Please design the sliding bar that carries the thumb rest of a hand exoskeleton. Volume is 24 a year.

Datum: the front one of two M3 clamp screws, 9.4 mm apart along the slide, with the bar pushed right in. The bar lies against a flat tab. The tab has a groove 5 mm deep, from 3.5 mm above the screws' axis line to 7.1 mm below it. The bar must slide 14 mm forwards and be clamped anywhere.

At the front, the thumb's bracket sits on top of the bar. Its foot is 13 mm wide and 25 mm long. The seat's front end is 66 mm ahead of the datum and 0.5 mm below it, falls 3 degrees to the rear, and is centred 3.3 mm outside the tab's face. Its M3 screws are 9.5 and 20.5 mm behind that front end. On the tab's side the bracket has a cheek, 5.7 mm from the seat's centre line, which reaches up to 7 mm down beside the front 17 mm of the bar.

The thumb pushes 103 mm ahead of the datum, with 25 N upwards and 11 N towards the tab, for a few seconds at a time.

Drawn right out, the bar loads its clamp with 25 × 117 = 2.9 N m. Two screws 9.4 mm apart would need about 310 N of friction each, so a rib on the bar's back, 5 mm thick and 10.4 mm high, runs in the tab's groove and takes the moment. The screws pass through a 3.2 mm slot and need only light tightening.

The rib runs on through the neck and out into the front beam, because the neck is the weak place. It is about 8 mm deep and 10.8 mm wide there: 25 × 91 / 115 mm³ = 20 MPa from the upward load, plus about 6 MPa sideways. With twist I estimate 29 MPa, against 35 for PETG along its layers, so it needs a load test. The underside of the neck is blended with a 12 mm radius, except in the rib's inner corner, which has 3.5 mm so that it clears the tab when the bar is pushed right in.

It is printed solid on its side, so that it bends along the layers. The beam is 11 × 9.5 mm, with two inserts in its top for the bracket.

CAD program (FreeCAD, mm):

```python
"""Thumb bar: x runs to the rear from the front clamp screw and z up; y = 0 is the bar's outer face at the clamp, 5.8 mm outside the tab's face, and y runs towards the tab."""

import math
import FreeCAD as App
import Part
from FreeCAD import Vector

M3 = 3
M3_RUN = 3.2
INSERT_D = 4
LEAD_IN = 0.3
SLOT_PITCH = 9.4
SLIDE = 14
PADDLE_T, PADDLE_H, PADDLE_END = 5.8, 11.6, 27.5
RIB_T = 5
RIB_LOW = -7
RIB_TOP = 3.4
RIB_BACK = PADDLE_T + RIB_T
BEAM_FRONT, BEAM_TOP, BEAM_H, BEAM_SIDES, BEAM_TILT = -66, -0.5, 9.5, (-8, 3), 3
BAR_CORNER, NECK_R = 3.5, 12  # the neck's underside is blended with NECK_R for the thumb's push, and must pass a strap's lug on the hand; the rib's inner corner has BAR_CORNER to clear the tab
ANGLE_SCREWS = (9.5, 20.5)


def sin(a):
    return math.sin(math.radians(a))


def cos(a):
    return math.cos(math.radians(a))


def bore(d, depth, lead=LEAD_IN, above=0.6):
    """A hole from z = 0 down, with a lead-in."""
    hole = Part.makeCylinder(d / 2, depth - lead, Vector(0, 0, -depth))
    cone = Part.makeCone(d / 2, d / 2 + lead, lead, Vector(0, 0, -lead))
    return hole.multiFuse([cone, Part.makeCylinder(d / 2 + lead, above)])


def at(x, z, r=0):
    return Vector(x, 0, z)


def outline(*corners):
    """Edges through corners (x, z, radius) at y = 0, each corner rounded to its radius."""
    points = [at(*c) for c in corners]
    edges = []
    start = points[0]
    for i in range(1, len(points) - 1):
        corner, r = points[i], corners[i][2]
        end = corner
        if r:
            u = (points[i - 1] - corner).normalize()
            v = (points[i + 1] - corner).normalize()
            half = u.getAngle(v) / 2
            reach = r / math.tan(half)
            middle = corner + (u + v).normalize() * (r / math.sin(half) - r)
            end = corner + v * reach
            edges.append(Part.LineSegment(start, corner + u * reach).toShape())
            edges.append(Part.Arc(corner + u * reach, middle, end).toShape())
        else:
            edges.append(Part.LineSegment(start, corner).toShape())
        start = end
    edges.append(Part.LineSegment(start, points[-1]).toShape())
    return edges


def spline(points, first, last):
    """A curve through the points, with its end tangents."""
    curve = Part.BSplineCurve()
    curve.interpolate(Points=points, InitialTangent=first, FinalTangent=last)
    return curve.toShape()


BEAM = App.Placement(Vector(BEAM_FRONT, -sum(BEAM_SIDES) / 2, BEAM_TOP), App.Rotation(Vector(0, 1, 0), BEAM_TILT))  # in the bar: on top of its front end

top, low = PADDLE_H / 2, -PADDLE_H / 2
front, back = -BEAM_SIDES[1], -BEAM_SIDES[0]


def beam(run, down, r=0):
    return (
        BEAM_FRONT + run * cos(BEAM_TILT) - down * sin(BEAM_TILT),
        BEAM_TOP - run * sin(BEAM_TILT) - down * cos(BEAM_TILT),
        r,
    )


# runs on through the neck, and out into the beam
side = Part.Face(Part.Wire(outline(
    beam(28, 0.3),
    beam(28, BEAM_H),
    beam(48, BEAM_H, NECK_R),
    (-11.8, RIB_LOW, BAR_CORNER),
    (PADDLE_END, RIB_LOW, BAR_CORNER),
    (PADDLE_END, RIB_TOP, BAR_CORNER),
    (-6.5, RIB_TOP, BAR_CORNER),
    beam(45, 0.3, BAR_CORNER),
    beam(28, 0.3),
)))
rib = side.translated(Vector(0, PADDLE_T, 0)).extrude(Vector(0, RIB_T, 0))
waste = Part.Face(Part.makePolygon([
    Vector(BEAM_FRONT + 30, back, -20),
    Vector(-20, RIB_BACK, -20),
    Vector(-20, RIB_BACK + 1, -20),
    Vector(BEAM_FRONT, RIB_BACK + 1, -20),
    Vector(BEAM_FRONT, back, -20),
    Vector(BEAM_FRONT + 30, back, -20),
]))
rib = rib.cut(waste.extrude(Vector(0, 0, 40)))

edges = [spline([at(*beam(38, 0)), at(-15, 0.8), at(0, top)], at(cos(BEAM_TILT), -sin(BEAM_TILT)), at(1, 0))]
edges += outline(
    (0, top, 0),
    (PADDLE_END, top, BAR_CORNER),
    (PADDLE_END, low, BAR_CORNER),
    (-10.2, low, NECK_R),
    beam(48, BEAM_H, NECK_R),
    beam(0, BEAM_H),
    beam(0, 0),
    beam(38, 0),
)
side = Part.Face(Part.Wire(edges))
bar = side.translated(Vector(0, -10, 0)).extrude(Vector(0, 20, 0))

edges = [spline([Vector(-30, front, 0), Vector(-11, 0, 0)], Vector(1, 0, 0), Vector(1, 0, 0))]
edges += Part.makePolygon([
    Vector(-11, 0, 0),
    Vector(PADDLE_END + 1, 0, 0),
    Vector(PADDLE_END + 1, PADDLE_T, 0),
    Vector(-12.5, PADDLE_T, 0),
]).Edges
edges.append(spline([Vector(-12.5, PADDLE_T, 0), Vector(-18, back, 0)], Vector(-1, 0.8, 0), Vector(-1, 0, 0)))
edges += Part.makePolygon([
    Vector(-18, back, 0),
    Vector(BEAM_FRONT - 3, back, 0),
    Vector(BEAM_FRONT - 3, front, 0),
    Vector(-30, front, 0),
]).Edges
plan = Part.Face(Part.Wire(edges))
bar = bar.common(plan.translated(Vector(0, 0, -20)).extrude(Vector(0, 0, 40)))
bar = bar.fuse(rib).removeSplitter()

middle = (SLOT_PITCH + SLIDE) / 2
half = (SLOT_PITCH + SLIDE + M3 + 0.1) / 2
r = M3_RUN / 2
x0, x1 = middle - half + r, middle + half - r
slot = Part.Face(Part.Wire([
    Part.LineSegment(at(x0, -r), at(x1, -r)).toShape(),
    Part.Arc(at(x1, -r), at(x1 + r, 0), at(x1, r)).toShape(),
    Part.LineSegment(at(x1, r), at(x0, r)).toShape(),
    Part.Arc(at(x0, r), at(x0 - r, 0), at(x0, -r)).toShape(),
]))
bar = bar.cut(slot.extrude(Vector(0, RIB_BACK, 0)))

# eased edge beside and behind the bracket's foot
place = BEAM * App.Placement(Vector(30, front - BEAM.Base.y, 0), App.Rotation(Vector(1, 0, 0), 45))
ease = Part.makeBox(24, 1.4, 1.4, Vector(-12, -0.7, -0.7))
bar = bar.cut(ease.transformed(place.toMatrix()))

for x in ANGLE_SCREWS:
    place = BEAM * App.Placement(Vector(x, 0, 0), App.Rotation())
    bar = bar.cut(bore(INSERT_D, 6).transformed(place.toMatrix()))

result = bar
Part.show(result)
```
